Inside a cast wrist, a vertical shaft runs in two ball bearings of 47 mm outside diameter, a 6204 above and a 6005 below, in one plain bore of 47 mm that has a stop only above the upper bearing. A part between the outer rings, whose facing sides are 38 mm apart, must set the end play and hold the upper ring up against a gear thrust of 1.4 kN downward. The shaft between them is at most 25 mm thick, the only access is an M8 thread through the casting that meets the bore at right angles, 18 mm below the upper bearing, and the robot's volume asks for 300 pieces a year.

Friction from a screw point on a smooth tube couldn't be trusted with 1.4 kN, so the sleeve is locked by form. It has a 90° countersink, 7 mm wide, 18.4 mm below its upper end, which is 0.4 lower than the screw. As a cone-pointed M8 screw goes in, it pushes on the countersink's upper flank and draws the sleeve up against the bearing. At 5 N m the screw presses with about 5 / (0.2 × 0.008) = 3.1 kN, and after friction on the cone more than 1.4 kN should remain.

The outside is 46.9 mm, so it slides in the bore. The inside is 40 mm: the ends bear on the outer rings and stay clear of the inner rings and the shaft.

It is turned from seamless S355 tube, a few tenths too long. At assembly its lower end is faced, to about 38 mm, until both bearings just turn freely without end play; any further cut brings play back. The upper end is left alone, so that the countersink keeps its distance from it. The 3 mm hole under the countersink goes through the wall.

The part in FreeCAD (millimetres):

```python
"""Upright sleeve. It is made a few tenths longer than drawn, and its lower end is faced until both bearings just turn freely without end play; a set screw's point in its countersink locks it against the mitre gear's thrust.
z points down from where the mitre gears' axes meet: the sleeve's upper end is at z = 48, its lower end at z = 86"""

import FreeCAD as App
import Part
from FreeCAD import Vector

SHIM = 2  # a pack of DIN 988 rings, picked in steps of 0.05

UPPER_BEARING_D, UPPER_BEARING_WIDTH = 47, 14
MITRE_BACK = 32  # mounting distance
MITRE_SHOULDER = MITRE_BACK + SHIM
UPPER_SEAT = MITRE_SHOULDER
LOWER_SEAT = 86
SLEEVE_SCREW_Z = -66  # in the casting, whose z points up
UPRIGHT_SLEEVE = (UPPER_BEARING_D - 7, UPPER_BEARING_D - 0.1, LOWER_SEAT - UPPER_SEAT - UPPER_BEARING_WIDTH)
SLEEVE_HOLE, SLEEVE_SINK, SLEEVE_DRAW = 3, 7, 0.4  # the countersink lies below the screw, so that the point draws the sleeve up


def revolved(outline, origin, axis):
    """A body about an axis through origin, from (x, z) corners."""
    points = [Vector(x, 0, z) for x, z in outline]
    face = Part.Face(Part.makePolygon(points + points[:1]))
    return face.revolve(origin, axis, 360)


def turned(inside, outside, start, end, lead=0.5):
    """A sleeve about z; its outer corners and its mouths have lead-in chamfers."""
    r, R = inside / 2, outside / 2
    return revolved([
        (r + lead, start), (R - lead, start),
        (R, start + lead), (R, end - lead),
        (R - lead, end), (r + lead, end),
        (r, end - lead), (r, start + lead),
    ], Vector(0, 0, 0), Vector(0, 0, 1))


inside, outside, length = UPRIGHT_SLEEVE
sleeve = turned(inside, outside, LOWER_SEAT - length, LOWER_SEAT)

# countersunk hole through the wall on the +x side
z = SLEEVE_DRAW - SLEEVE_SCREW_Z
lead = (SLEEVE_SINK - SLEEVE_HOLE) / 2
hole = revolved([
    (0, z), (outside / 2, z),
    (outside / 2, z + SLEEVE_SINK / 2),
    (outside / 2 - lead, z + SLEEVE_HOLE / 2),
    (0, z + SLEEVE_HOLE / 2),
], Vector(0, 0, z), Vector(1, 0, 0))

result = sleeve.cut(hole)
Part.show(result)
```
